A robot wears a hard peaked cap that must come off for service. No screw may go into the cap itself. Two of these parts, one on each side, link the cap to the side walls of the head: 40 a year.

Positions are from the head's middle plane, its turning axis and the foot of the cheeks:
- the cap's rim has a flat underside, 220 mm up at the axis and rising 8 degrees forward; it reaches in to 100 mm from the middle, and the cap's 3 mm wall rises from it about 132 mm out;
- pads on the side wall end 110.2 mm out; their 4.6 mm holes lie 48 mm ahead at 136 mm up, and 10 mm ahead at 126 mm up;
- screw heads seat 126 mm out;
- on the left a camera motor's flat side stands 98 mm out.

A passer-by may tug the cap upward with 100 N, half of it on each side. Damp, summer heat.

Between motor and pads there are 12 mm. The tab takes 9 mm of that and leaves 3 mm to the motor. A 4.2 mm tapping screw 25 mm long, seated 126 mm out, ends just at the tab's inner face, so it uses the whole thickness, of which the last 3 mm hold only its point. The holes are 3.3 mm.

The top edge is cut to the rim's 8 degree slope and bonded to it. It is about 58 mm long, which gives some 520 mm² of glue; 50 N on that is 0.1 MPa on average. But the cap's wall pulls some 27 mm further out than the tab's middle, and on the joint's section modulus of 790 mm³ that lever can add up to 1.7 MPa at the outer edge. So the joint needs a structural epoxy on roughened faces. From there the tab hangs down to 117 mm, 9 mm below the lower screw.

It is a flat piece, the same from both faces, so one shape fits left and right. PA12 takes tapping screws without splitting. Powder printing needs no tool for 40 a year, and the tab is hidden, so it stays unpainted.

The model, in OpenSCAD:

```openscad
// Cap tab. Bonded under the cap's rim, one on each side.
//
// x = 0 is the middle of its thickness, which lies 105.5 out from the head's middle plane;
// y points back from the turning axis, and z up from the foot of the cheeks.

$fn = 96;
eps = 0.01;

CAP_Z = 220;   // the cap's rim at the pan axis; it rises toward the front
CAP_TILT = 8;
function brim(y) = CAP_Z - y * tan(CAP_TILT);
TAB_T = 9;
TAB_SCREWS = [[-48, 136], [-10, 126]];
screw_r = 1.65;
corner_r = 6;

ys = [for (s = TAB_SCREWS) s[0]];
zs = [for (s = TAB_SCREWS) s[1]];
front = min(ys) - 10;
rear = max(ys) + 10;
low = min(zs) - 9;

// The tab's side view: rounded at the foot, sloped along the brim.
module outline() {
    hull() {
        for (y = [front + corner_r, rear - corner_r])
            translate([y, low + corner_r])
                circle(r = corner_r);
        polygon([
            [front, low + corner_r],
            [rear, low + corner_r],
            [rear, brim(rear)],
            [front, brim(front)]
        ]);
    }
}

rotate([90, 0, 90])
    difference() {
        linear_extrude(height = TAB_T, center = true)
            outline();
        for (s = TAB_SCREWS)
            translate(s)
                cylinder(r = screw_r, h = TAB_T + 2 * eps, center = true);
    }
```
